- Closes the gap between a high-voltage pin and the end of an alumina tube, with air inside and ultra-high vacuum outside.
- The tube's end face is the datum. The tube is 5 mm outside, with a recess 2.6 across and 2.6 deep in that face.
- The pin is 1.65 across. Its shoulder, 2.1 across, lies 2 inside the face and needs a stop there.
- A push-on contact slides over the pin from outside: stand no more than 1 proud of the face.
- Load: 20 N on the pin, toward the vacuum.
- Both joints must stay gas-tight through 100 bakes at 450 °C, and the alumina must not crack.
- 200 a year.

The piece sits on alumina, so it is Kovar, brazed to the tube and the pin and nickel plated so that the filler wets it.

A disc 0.4 thick covers the end face. It is thin so that it yields before the ceramic does, and it leaves the contact its room. At 4.4 across it stops 0.3 inside the tube's edge. Outside the recess, 0.9 of its width is brazed, an area of 9.9 mm², so the push makes 20/9.9 = 2.0 MPa.

The disc alone would give the pin only 0.4 of joint. A hub, 2.4 across and 2 long, reaches into the recess with 0.1 of room all round. It raises the brazed length to 2.4, and its end is the stop for the pin's shoulder. The hole is 1.7, which leaves 0.05 on the diameter for filler.

Bore, hub, brazed face and rim are turned in one chucking, so the hub stands square to the face. The hole is drilled while the rod is still solid.

CAD program (build123d, mm):

```python
"""Seal washer. z = 0 lies on the ceramic."""

from build123d import *

PLAY = 0.05  # on the diameter, where metal is brazed or welded to metal
BREAK = 0.1  # broken edges
NOSE_TO = 34.5
PIN_D = 1.65
STEM_TO = 32.5
WASHER_D, WASHER_T, WASHER_HOLE = 4.4, 0.4, PIN_D + PLAY
HUB_D, HUB_L = 2.4, NOSE_TO - STEM_TO  # the pin's brazed socket, against its shoulder
UP = (Align.CENTER, Align.CENTER, Align.MIN)
DOWN = (Align.CENTER, Align.CENTER, Align.MAX)


def rims(builder, *places):
    """The circular edges at the given (diameter, z)."""
    circles = builder.edges().filter_by(GeomType.CIRCLE)
    return [e for e in circles for d, z in places if abs(2 * e.radius - d) + abs(e.arc_center.Z - z) < 0.001]


with BuildPart() as washer:
    Cylinder(WASHER_D / 2, WASHER_T, align=UP)
    Cylinder(HUB_D / 2, HUB_L, align=DOWN)
    Hole(WASHER_HOLE / 2)
    chamfer(rims(washer, (WASHER_D, WASHER_T)), BREAK)

result = washer.part
```
